- Purpose: anchors the inner ends of two level-keeping links inside a balance base, at a height that is set on the finished product.
- Datum: the links' pivot, z = 0, on the post's axis.
- The pivot is a 0.8 mm wire clip along y. Its second leg passes at z = -2.9 and ends in a barb, which reaches 1.7 mm below that leg's axis and catches on the outside of the post.
- The links are strips 4 mm high that leave along +x and -x and tilt 3.6 degrees. Side by side they fill 2.8 mm in y, and they are fitted from below.
- The post hangs from above: disc springs, 16 mm outside and 8.2 mm inside, stand at z = 62 and are 2.5 mm high when set. They lie in a hexagonal recess 17.1 mm across flats, with two of its corners on the x axis, that ends at z = 67.5.
- Below that is an 8.2 mm bore down to z = 20, where a standard M8 nut bears. Setting range is 0.35 mm each way.
- Loads: 300 N from the springs, 36 N sideways at the pivot.
- 10,000 a year, indoors.

This is a bolt with a special tip, and 10,000 a year pay for cold heading: C10C steel wire, headed, with a rolled M8 thread, a milled slot and drilled cross holes, and zinc plated.

The head is a hexagon 17 mm across flats, so the recess keeps it from turning while the nut is set. It is 2.5 mm high. On the springs its top lies at z = 67, which leaves 0.5 mm in the recess for the upward setting. The thread runs from z = 9 to 27, well past the nut at both ends of its range.

The tip is 6.4 mm thick with a slot 3.1 mm wide, open at the bottom so that the links enter from below. A 0.85 mm cross hole holds the pivot wire close, and a 2 mm hole lets the barb of the clip's other leg spring through. The barb then catches 0.7 mm beyond the hole's edge and keeps the clip in.

The 36 N side load bends the thread just below the nut with 36 x 13.2 = 475 N mm, about 18 MPa.

The model, in CadQuery:

```python
"""Post. Anchor of the level-keeping links. Its head is keyed in a recess and lies on disc springs, which clamp the part with the recess to the base.
With the balance complete, the nut sets the pivot as far below the beam's centre knife edge as the links' outer pivots hang below theirs (a pair matched by gauge), until a load reads alike all over a plate."""

import math
import cadquery as cq

LINK_DROP = 82  # the pivot, below the beam's centre knife edge
M8 = 8
NECK_TOP = -20  # the springs' seat, from the same edge
LINK_W = 4
LINK_T = 1
FINGER_T = 0.3
PIN_D = 0.8
PIN_HOLE = 0.85
LEG_HOLE = 2
LEG_GAP = 0.5  # under the links: more than they can drop on the pivot
LEG_Z = -(LINK_W + PIN_D) / 2 - LEG_GAP
TIP_D, PIN_END, PIN_ROOM = 6.4, 4.8, 3.1  # the tip's diameter, its length below the pivot, and the slot's height above it
POST_THREAD, POST_SLOT, POST_HEAD = (9, 27), 2 * (LINK_T + FINGER_T) + 0.5, (17, 18.6, 2.5)  # the head: across flats and corners, and high
DISC_T = 0.6
DISC_RISE = 0.22
DISCS = 3
POST_NECK = LINK_DROP + NECK_TOP + DISCS * (DISC_T + DISC_RISE)

(start, end), (across, corners, high) = POST_THREAD, POST_HEAD
post = (
    cq.Workplane("XZ")
    .polyline([(0, -PIN_END), (TIP_D / 2 - 0.4, -PIN_END), (TIP_D / 2, 0.4 - PIN_END), (TIP_D / 2, start - 1), (M8 / 2 - 0.4, start), (M8 / 2, start), (M8 / 2, end),
               (M8 / 2 - 0.4, end), (M8 / 2, end + 1), (M8 / 2, POST_NECK), (0, POST_NECK)])
    .close()
    .revolve(360, (0, 0, 0), (0, 1, 0))
)
head = (
    cq.Workplane("XY", origin=(0, 0, POST_NECK))
    .polygon(6, across / math.cos(math.pi / 6))
    .extrude(high)
    .intersect(cq.Workplane("XY", origin=(0, 0, POST_NECK)).circle(corners / 2).extrude(high))
)
slot = cq.Workplane("XY", origin=(0, 0, -PIN_END)).box(2 * M8, POST_SLOT, PIN_ROOM + PIN_END, centered=(True, True, False))
holes = (
    cq.Workplane("XZ")
    .circle(PIN_HOLE / 2)
    .moveTo(0, LEG_Z)
    .circle(LEG_HOLE / 2)
    .extrude(M8, both=True)
)

result = post.union(head).cut(slot).cut(holes)
```
